One of these sits on the rear end of every stator tooth, under the coil, and carries the board that joins the coils. Heights are from the iron's end face; the tooth lies along y, distances from the motor's axis.

The tooth is 6.6 wide from y 24.15 to 32.95. Two peg holes, 1.5 mm, at (±1.3, 34.7). Slot film, 0.25 thick, stands 2 mm out along both flanks. The coil has 41 turns of 0.83 mm wire and rises to 7.6 mm near the yoke, 6.7 elsewhere.

Its two tails rise at (−5.2, 33.5) and (7.05, 33.5), coming in at heights of about 2.6 and 5.8, and stand 2.6 above the board's underside, which lies at 8. The board is 1.6 thick with a 1.4 mm hole at (−7.3, 33.8). Everything must pass a 73 mm bore, and the next tooth slides past lengthwise, with a round joint rib, 1.8 mm across, centred at (−8.69, 34.74).

Winding temperature up to 130 °C. 600,000 a year.

PBT-GF30 V0 insulates, stands the heat and moulds in a two-part tool that opens along the motor's axis.

A saddle as wide as the tooth lifts the wire 3.1 mm off the iron, with edges rounded to 0.8 mm for the enamel. The inner guide, 1 mm thick and 6.5 high, keeps the full layers from sliding into the bore. The outer guide is 2.6 mm thick and 8 high, so it backs the last layer and seats the board on its top. It is trimmed to 72.4 mm diameter for the bore, and notched where the next tooth's joint slides past.

Two slots, 1 mm wide, open toward the coil and hold the tails in line with their holes. Their floors lie at 2 and 5.3 mm, to suit each tail's height. A 1.2 mm post, 3.2 long, stands 0.6 mm above the tails, so it finds the board first and the wires follow. Two pegs of 1.45 mm locate the piece until the coil traps it.

CAD program (CadQuery, mm):

```python
"""Terminal insulator. The rear one. Its outer guide holds both tails in slots and seats the ring board; its post enters the board before they do"""

import math
import cadquery as cq

DRAFT = 1
SLOTS = 12
TOOTH_W = 6.6
SLOT_IN = 24.15
SLOT_OUT = 32.95
RIB_AT = 35.8
RIB_R = 0.9
RIB_OUT = 0.6
PEGS = [(-1.3, 34.7), (1.3, 34.7)]
PEG_D = 1.45
PEG_L = 2.5
CUFF = 2
GUIDE_IN, GUIDE_OUT, GUIDE_DRAFT = (12, 1), (17, 2.6), 0.5  # width and thickness
GUIDE_IN_H = 6.5
BOARD_SEAT = 8
SADDLE_R = 0.8
WIRE_PITCH = 0.84
WIRE_LIFT = WIRE_PITCH / 2  # from what it lies on to the wire's middle
COIL_END = 3.5
TAIL_Y = 33.5
TAIL_SLOT = 1
COIL_TAILS = [(5.2, TAIL_Y), (-7.05, TAIL_Y)]
TAIL_BENDS = (2.6, 3.1, 5.8)  # beyond the stack: the starting tail's two, and the end tail's
POST_AT = (7.3, 33.8)
BOARD_POST_D = 1.2
BOARD_POST_L = 3.2
RING_OD = 72.4


def rise(run, angle):
    return run * math.tan(math.radians(angle))


def keyhole(workplane, width, length):
    """A round end at the origin, running out along +x."""
    return (
        workplane.moveTo(0, -width / 2)
        .lineTo(length, -width / 2)
        .lineTo(length, width / 2)
        .lineTo(0, width / 2)
        .threePointArc((-width / 2, 0), (0, -width / 2))
        .close()
    )


HALF_SLOT = math.radians(180 / SLOTS)
RIB_GROOVE = (
    RIB_AT * math.sin(HALF_SLOT) - RIB_OUT * math.cos(HALF_SLOT),
    RIB_AT * math.cos(HALF_SLOT) + RIB_OUT * math.sin(HALF_SLOT),
)


def insulator(height, groove_side):
    """Sits on a segment's end: a saddle between an inner and an outer coil guide, and two pegs in the yoke"""
    saddle_h = COIL_END - WIRE_LIFT
    saddle_top = TOOTH_W / 2 - rise(saddle_h, GUIDE_DRAFT)
    saddle = (
        cq.Workplane("XZ", origin=(0, SLOT_IN - GUIDE_IN[1] / 2, 0))
        .polyline([(-TOOTH_W / 2, 0), (TOOTH_W / 2, 0), (saddle_top, saddle_h), (-saddle_top, saddle_h)])
        .close()
        .extrude(SLOT_IN - SLOT_OUT - GUIDE_IN[1])
        .edges("|Y and >Z")
        .fillet(SADDLE_R)
    )
    inner = (
        cq.Workplane("XY")
        .center(0, SLOT_IN - GUIDE_IN[1] / 2)
        .rect(*GUIDE_IN)
        .extrude(GUIDE_IN_H, taper=GUIDE_DRAFT)
    )
    # The next segment's dovetail slides past here
    outline = (
        cq.Sketch()
        .push([(0, SLOT_OUT + GUIDE_OUT[1] / 2)])
        .rect(*GUIDE_OUT)
        .reset()
        .circle(RING_OD / 2, mode="i")
        .push([(groove_side * RIB_GROOVE[0], RIB_GROOVE[1])])
        .circle(RIB_R + 0.1, mode="s")
        .reset()
        .clean()
    )
    outer = cq.Workplane("XY").placeSketch(outline).extrude(height, taper=GUIDE_DRAFT)
    pegs = cq.Workplane("XY").pushPoints(PEGS).circle(PEG_D / 2).extrude(-PEG_L, taper=DRAFT)
    return saddle.union(inner).union(outer).union(pegs)


def flipped(points):
    """Places on a piece that is fitted turned over about y."""
    return [(-x, y) for x, y in points]


part = insulator(BOARD_SEAT, -1)
for place, turn, floor in zip(flipped(COIL_TAILS), (-45, -90), (CUFF, TAIL_BENDS[2] - TAIL_SLOT / 2)):
    workplane = cq.Workplane("XY", origin=(*place, floor)).transformed(rotate=(0, 0, turn))
    part = part.cut(keyhole(workplane, TAIL_SLOT, 1.3).extrude(BOARD_SEAT, taper=-GUIDE_DRAFT))

post_root = 0.1  # sunk into the guide
post_chamfer = BOARD_POST_D / 5
post_shoulder = BOARD_POST_L - post_chamfer * math.cos(math.radians(DRAFT))
post = (
    cq.Workplane("XZ", origin=(-POST_AT[0], POST_AT[1], BOARD_SEAT))
    .polyline(
        [
            (0, -post_root),
            (BOARD_POST_D / 2 + rise(post_root, DRAFT), -post_root),
            (BOARD_POST_D / 2 - rise(post_shoulder, DRAFT), post_shoulder),
            (BOARD_POST_D / 2 - rise(BOARD_POST_L, DRAFT) - post_chamfer, BOARD_POST_L),
            (0, BOARD_POST_L),
        ]
    )
    .close()
    .revolve(360, (0, 0), (0, 1))
)

result = part.union(post)
```
